The user picks one of five dose sizes on a hand dispenser by turning this knob. Sizes in mm from its axis and its back plane, forward positive.
- Turns on a fixed post, 8 in diameter, that ends 3.5 forward.
- Positions a 2 mm pin that reaches 1.4 forward of the back plane, straight below the axis. Its radius is 11.5 at setting 1 and 1 less for each next one. Settings are 72° apart, rising clockwise. The pin must stay still within 7° of each.
- Clicks at each setting against a spring on the post: nose radius 2, 9.5 straight above the axis, free tip at 2.5 forward, liftable by 1. The spring's hub, on the post's end, keeps the knob on.
- Takes a lid whose underside lies 8.4 forward. Its two opposite hooks are 5 wide, 1 off centre and 13.9 in radius. At setting 2 they stand above and below the axis, both off to the right as seen from the front, so that the lid's five ticks match the settings. Their barbs reach 14.4 and hold 2.7 forward.
- Housing recess: 33.6 in diameter.
- Yearly need: 20,000.

Post, pin and spring all rub on this knob, so it is acetal. It is moulded in a tool that opens along the axis, with no side cores.

The back carries a closed cam groove, 2.2 mm wide and 1.7 mm deep. It steps inwards 1 mm a number, returns 4 mm in the last step, and dwells 7.2° to each side of every setting.

The front is a 28 mm cup with a 3.3 mm floor. This leaves 0.2 mm of play under the spring's hub and lifts the nose by about 0.8 mm between clicks. Five V notches, 0.7 mm deep with 30° flanks, make the clicks. Where a notch crosses the groove, 0.9 mm of floor remains.

The lid's hooks need ledges that face backwards. Two windows through the floor let the tool form them from behind. The rim is 33 mm across, with 48 grooves for grip.

The model, in CadQuery:

```python
"""Dial."""

from math import cos, radians, sin, tan
import cadquery as cq

WIDTH = 33
HALF = WIDTH / 2
DRAFT = 0.75
SLOPE = tan(radians(DRAFT))
DIAL_H = 8.4
DIAL_RIBS = 48
SETTINGS, SETTING = 5, 2
STEP = 360 / SETTINGS
CUP_D = 28
CUP_FLOOR = 3.3
CATCH_Z = 2.7
BARB = 0.5
HOOK_W = 5
HOOK_X = 1
POST_D = 8
DETENT_R = 9.5
NOTCH = 0.7
CAM_R, CAM_DEPTH, DWELL, FOLLOWER_D = 11.5, 1.7, 0.1, 2  # the groove's radius at setting 1; it dwells so much of a step to each side of a number
PITCH = 1


def polar(r, angle):
    return cq.Vector(r * cos(radians(angle)), r * sin(radians(angle)))


def hook_windows():  # they open to the dial's back, so that the ledges for the lid's hooks are no undercuts
    r = CUP_D / 2 - 0.05
    ring = (
        cq.Workplane("XZ")
        .polyline([(r - 1.5, 0), (r + BARB + 0.15, 0), (r + BARB + 0.1, CATCH_Z - 0.36), (r, CATCH_Z), (r, CUP_FLOOR), (r - 1.45, CUP_FLOOR)])
        .close()
        .revolve(360, (0, 0), (0, 1))
    )
    band = cq.Workplane("XY").center(HOOK_X, 0).rect(HOOK_W + 0.1, WIDTH).extrude(CUP_FLOOR, taper=DRAFT)
    return ring.intersect(band)


def cam_wall(side):
    """Points on the outer (1) or inner (-1) wall of the cam groove, which dwells at each number."""
    def centre(k):
        n, part = divmod(k % SETTINGS, 1)
        rise = (1 - cos(radians(180 * min(max((part - DWELL) / (1 - 2 * DWELL), 0), 1)))) / 2 * (1 if n < SETTINGS - 1 else 1 - SETTINGS)
        return polar(CAM_R - PITCH * (n + rise), -90 + STEP * (k + 1 - SETTING))
    steps = [k / 20 for k in range(20 * SETTINGS)]
    return [centre(k) + (centre(k + 0.001) - centre(k - 0.001)).normalized().cross(cq.Vector(0, 0, side)) * (FOLLOWER_D / 2 + 0.1) for k in steps]


dial = cq.Workplane(obj=cq.Solid.makeCone(HALF, HALF - DIAL_H * SLOPE, DIAL_H))
flute = cq.Solid.makeCone(0.8, 0.8 + DIAL_H * SLOPE, DIAL_H)
dial = dial.cut(
    cq.Workplane("XY")
    .polarArray(HALF + 0.35, 180 / DIAL_RIBS, 360, DIAL_RIBS)
    .eachpoint(lambda loc: flute.moved(loc))
)

# bore and cup
r = CUP_D / 2
dial = dial.cut(
    cq.Workplane("XZ")
    .polyline([(0, 0), (POST_D / 2 + 0.12, 0), (POST_D / 2 + 0.15, CUP_FLOOR), (r - 0.05, CUP_FLOOR), (r + 0.05, DIAL_H), (0, DIAL_H)])
    .close()
    .revolve(360, (0, 0), (0, 1))
)
dial = dial.cut(hook_windows())

# a blade lifts the lid here
dial = dial.cut(cq.Workplane("XY").box(6, 3.5, 1.2).translate((r, 0, DIAL_H)))

# cam: one pitch nearer the centre for each number
dial = dial.cut(
    cq.Workplane("XY")
    .spline(cam_wall(1), periodic=True, makeWire=True)
    .spline(cam_wall(-1), periodic=True, makeWire=True)
    .extrude(CAM_DEPTH)
)

# detent notches
notch = (
    cq.Workplane("XZ", origin=(0, DETENT_R, 0))
    .polyline([(0, CUP_FLOOR - NOTCH), (2, CUP_FLOOR - NOTCH + 2 * tan(radians(30))), (-2, CUP_FLOOR - NOTCH + 2 * tan(radians(30)))])
    .close()
    .extrude(2, both=True)
)
for k in range(SETTINGS):
    dial = dial.cut(notch.rotate((0, 0, 0), (0, 0, 1), k * STEP))

result = dial
```
